A benchtop furnace of 30 kg stands on two of these, so 600 a year are needed. They join the flat underside of its base, which is 347 mm wide and 458 mm from front to back, and hold it 35 mm above the bench. Someone leaning on the door handle adds 150 N, and on an uneven bench one of them may carry the whole 450 N. Once they're joined on, the case goes through a pickling bath and must drain afterwards.

Strength hardly matters here: 450 N on two walls 400 mm long and 1.2 mm thick is 0.5 MPa. What counts is a long, steady footing that is cheap to fold.

So the runner is a tray of 1.2 mm DC01, 35 wide, 35 high and 400 long, laser-cut and bent, with its open side up. Its rim is welded to the base with MIG stitches, and the flat bottom rests on the bench. The ends are folded up too and their corners welded, so no raw channel end shows and the walls can't splay.

Under the base this makes a closed box that would carry acid out of the bath. Two 6 mm holes in the bottom, 165 mm either side of the middle, drain it. It's powder-coated together with the case.

CAD program (CadQuery, mm):

```python
"""Runner."""

import math

import cadquery as cq

SHEET = 1.2
PLAY = 0.2
RUNNER = 35
RUNNER_L = 400
ON = (True, True, False)


def web(width, length, t=SHEET):
    """The flat between the bends of a pan of this outside size."""
    return cq.Workplane("XY").box(width - 4 * t, length - 4 * t, t, centered=ON)


def flange(body, sides, reach, length, height, t=SHEET, ear=0):
    """A square bend and its leg on each of the sides (angles about z), its outside at reach.
    Ears lengthen the leg to shut the corners."""
    x = reach - 2 * t
    s = math.sqrt(0.5)
    bent = (
        cq.Workplane("XZ")
        .moveTo(x, 0)
        .threePointArc((x + 2 * t * s, 2 * t * (1 - s)), (reach, 2 * t))
        .lineTo(reach - t, 2 * t)
        .threePointArc((x + t * s, 2 * t - t * s), (x, t))
        .close()
        .extrude(length / 2, both=True)
    )
    leg = cq.Workplane("XY", origin=(reach - t / 2, 0, 2 * t)).box(
        t, length + 2 * ear, height - 2 * t, centered=ON
    )
    bent = bent.union(leg)
    for side in sides:
        body = body.union(bent.rotate((0, 0, 0), (0, 0, 1), side))
    return body


def pan(width, length, height, t=SHEET):  # the corner seams are welded and dressed, and drawn without the weld
    body = web(width, length, t)
    body = flange(body, [0, 180], width / 2, length - 4 * t, height, t, ear=t - PLAY)
    return flange(body, [90, 270], length / 2, width - 4 * t, height, t, ear=2 * t)


runner = (
    pan(RUNNER, RUNNER_L, RUNNER)
    .faces("<Z")
    .workplane(origin=(0, 0, 0))
    .rarray(1, RUNNER_L - 2 * RUNNER, 1, 2)
    .hole(2 * 3)  # drains for the pickling bath
)

result = runner
```
